We need the floor of a scanner slot that runs across the front of a vehicle's sheet-steel shell and into both corners.

Measure back from the shell's inner front face and sideways from the middle. The inner face is straight to 164 each side, then turns with R128.5. The slot fades out at about 265 to each side. A separate hood, of 1.5 mm sheet, stands on your part; its back wall lies between 49.5 and 51. The battery's front is at 55.5.

A scanner head, 42 across, comes up from below at 27 on the middle line. It is levelled after fitting and must not touch. The floor is joined to the shell's lip and to the hood, then all are painted together. It carries nothing but dust. One per shell, 300 shells a year.

This is a flat piece of 1.5 mm DC01, laser cut and welded in, the same steel and gauge as the hood so that they weld alike.

The front edge follows the shell's inner face, straight and then R128.5, so it closes against the lip without a filler. At 264 to each side that curve has almost met the back edge, and the floor ends there with the slot.

It is 52.5 deep. That is 1.5 more than the hood's back wall, a small ledge for the weld behind, and it leaves 3 to the battery.

The scanner's hole is 46, which gives the 42 mm head 2 all round for levelling and for welding errors; at the rear the hood's wall leaves it 1.5. Only 4 mm of sheet remains in front of the hole and 2.5 behind it, which the lip and the hood stiffen once welded.

The part in CadQuery (millimetres):

```python
"""Recess floor.

The origin is the vehicle's middle, at the floor's underside. The shell's inner front face lies at y = 430.5, and back from it is -y.
SCANNER_Y counts the other way, with the vehicle's front at -y, so its sign is turned for the hole.
"""

import cadquery as cq

LENGTH = 900
BODY_L, BODY_W, BODY_R = 864, 588, 130
THIN = 1.5
INSIDE_X, INSIDE_Y, INSIDE_R = BODY_W / 2 - THIN, BODY_L / 2 - THIN, BODY_R - THIN
SLOT_BACK = 381
RECESS_HALF = 264
SCANNER_Y = -403.5
SCANNER_HEAD_D = 42


def recess_plate(back, thickness):
    recess = (
        cq.Workplane("XY", origin=(0, back, 0))
        .box(2 * RECESS_HALF, LENGTH, thickness, centered=(True, False, False))
    )
    return (
        cq.Workplane("XY")
        .rect(2 * INSIDE_X, 2 * INSIDE_Y)
        .extrude(thickness)
        .edges("|Z")
        .fillet(INSIDE_R)
        .intersect(recess)
    )


floor = (
    recess_plate(SLOT_BACK - 2 * THIN, THIN)
    .faces(">Z")
    .workplane(origin=(0, -SCANNER_Y, 0))
    .hole(SCANNER_HEAD_D + 4)
)

result = floor
```
